A mine robot's hull is a tub of 3 mm aluminium sheet, too thin to hold threads. This piece gives it threads for the front wall and for the track frames.

- One piece serves six places: two upright inside the tub's front corners, four upright on its outer sides. 72 a year.
- Each takes two M6 screws, 8 and 144 mm below the hull's top edge. They reach up to 10 mm into it.
- On the sides, the track plate lies 15 mm off the hull and must bear on the piece.
- In the corners, 155 mm are free between the inside floor and the top edge. The floor's bend has a 3 mm inside radius.
- Worst load: 68 kg landing on one track at 3 g, shared by two pieces, so 1,000 N each.
- It is joined to the hull for good. Water must not get in through the screw holes.

The piece is a plain block, so I saw it from 20 × 15 mm flat bar in 6061, which welds to the hull's sheet. The 15 mm thickness fills the gap to the track plate.

It is 152 mm long. Flush with the hull's top edge, it ends 3 mm above the inside floor and so clears the bend.

The two M6 threads are 136 mm apart and 11.5 mm deep, enough for 10 mm of screw. They are blind: the drill's tip stops 0.5 mm before the back face, so no hole leads into the hull. That leaves room for only one and a half pitches of run-out, so the last threads need a bottoming tap.

Holes are drilled and tapped in a jig after welding, because welding heat would pull finished holes out of place. The 1,000 N is shear on two M6 screws, 500 N each. It acts at the track's middle, 45 mm out from the piece, so it also pulls the lower screw with 1,000 × 45 / 136 = 330 N. Both are small for a stainless M6 screw of class A2-70, which yields at about 9,000 N.

The model, in build123d:

```python
"""Hull bar. Upright in the hull, it lies along y here, with y = 0 at half its height; z = 0 is its back, and the threads open at z = 15."""

from build123d import *

SIDES = (-1, 1)  # lower, upper hole
ON_BASE = (Align.CENTER, Align.CENTER, Align.MIN)
PITCH = {3: 0.5, 4: 0.7, 5: 0.8, 6: 1, 8: 1.25, 10: 1.5, 12: 1.75}
CORE = {3: 2.5, 4: 3.3, 5: 4.2, 6: 5, 8: 6.8, 12: 10.2}  # tap drills
BAR_W, BAR_T, BAR_L, BAR_HOLES = 20, 15, 152, 136  # tapped bars that take the front wall and the track frames
BAR_THREAD, BAR_RUN_OUT = 11.5, 1.5  # blind, so that the hull stays tight; the drill goes so many pitches deeper


class Tapped(BasePartObject):
    """A blind tapped hole down from the place; its drill goes so many pitches deeper."""

    def __init__(self, m, depth, run_out=3):
        r, end = CORE[m] / 2, depth + run_out * PITCH[m]
        section = Face(Wire.make_polygon([(0, 0, 0), (m / 2, 0, 0), (m / 2, 0, -depth), (r, 0, -depth), (r, 0, -end), (0, 0, -end - 0.6 * r)]))
        super().__init__(Solid.revolve(section, 360, Axis.Z), mode=Mode.SUBTRACT)


with BuildPart() as bar:
    Box(BAR_W, BAR_L, BAR_T, align=ON_BASE)
    with Locations(*[(0, s * BAR_HOLES / 2, BAR_T) for s in SIDES]):
        Tapped(6, BAR_THREAD, BAR_RUN_OUT)

result = bar.part
```
